- Gives the thin end of a palletizer's arm the pilot and bolts of an ISO 9409-1-50-4-M6 tool flange: 31.5 mm pilot, four M6 on a 50 mm circle.
- Arm: square tube, 76.2 mm outside, 3.2 mm wall, open at its tip. The flange's axis crosses it upright, 60 mm from the tip. The tube's lower wall already has clearance holes for pilot and screws.
- Datum: the inside of that lower wall.
- The tool's pilot reaches 5.8 mm above the datum.
- An air reservoir is slid in from the tip later; its underside passes 14.9 mm above the datum.
- Load: 20 kg hung below. In a power cut, about 210 N sideways, 155 mm below the tube.
- Quantity: 60 a year.

A 3.2 mm wall is too thin for M6 threads or a locating bore, so the tube needs a thick plate inside. The pad is 12.7 mm S235, laser-cut to 90 x 63 mm. That leaves 3.4 mm to each side wall, and 2.2 mm under the reservoir as it slides past.

The tool's screws draw the pad against the wall, so a tack weld at the tube's mouth is enough to place it.

Pilot bore and threads are cut on the mill in one set-up, as the standard relates them closely. The 31.5 mm bore is reamed and has a 0.5 mm lead-in. The four M6 threads go right through.

In a power cut the tool brings 210 x 0.155 = 33 N m. Screw pairs 35 mm apart share it at about 460 N a screw, plus 50 N of weight, which is light work for M6.

The part in CadQuery (millimetres):

```python
"""Tool pad."""

import cadquery as cq

LEAD_IN = 0.5
TOOL_PCD, TOOL_PILOT = 50, 31.5  # ISO 9409-1-50-4-M6 tool flange
TOOL_PAD_L, TOOL_PAD_W, TOOL_PAD_T = 90, 63, 12.7

pad = (
    cq.Workplane("XY")
    .box(TOOL_PAD_L, TOOL_PAD_W, TOOL_PAD_T, centered=(True, True, False))
    .edges("|Z")
    .fillet(3)
    .faces(">Z")
    .workplane(origin=(0, 0, 0))
    .polarArray(TOOL_PCD / 2, 45, 360, 4)
    .hole(6)
    .faces(">Z")
    .workplane(origin=(0, 0, 0))
    .hole(TOOL_PILOT)
    .faces("<Z")
    .edges(cq.selectors.RadiusNthSelector(-1))
    .chamfer(LEAD_IN)
)

result = pad
```
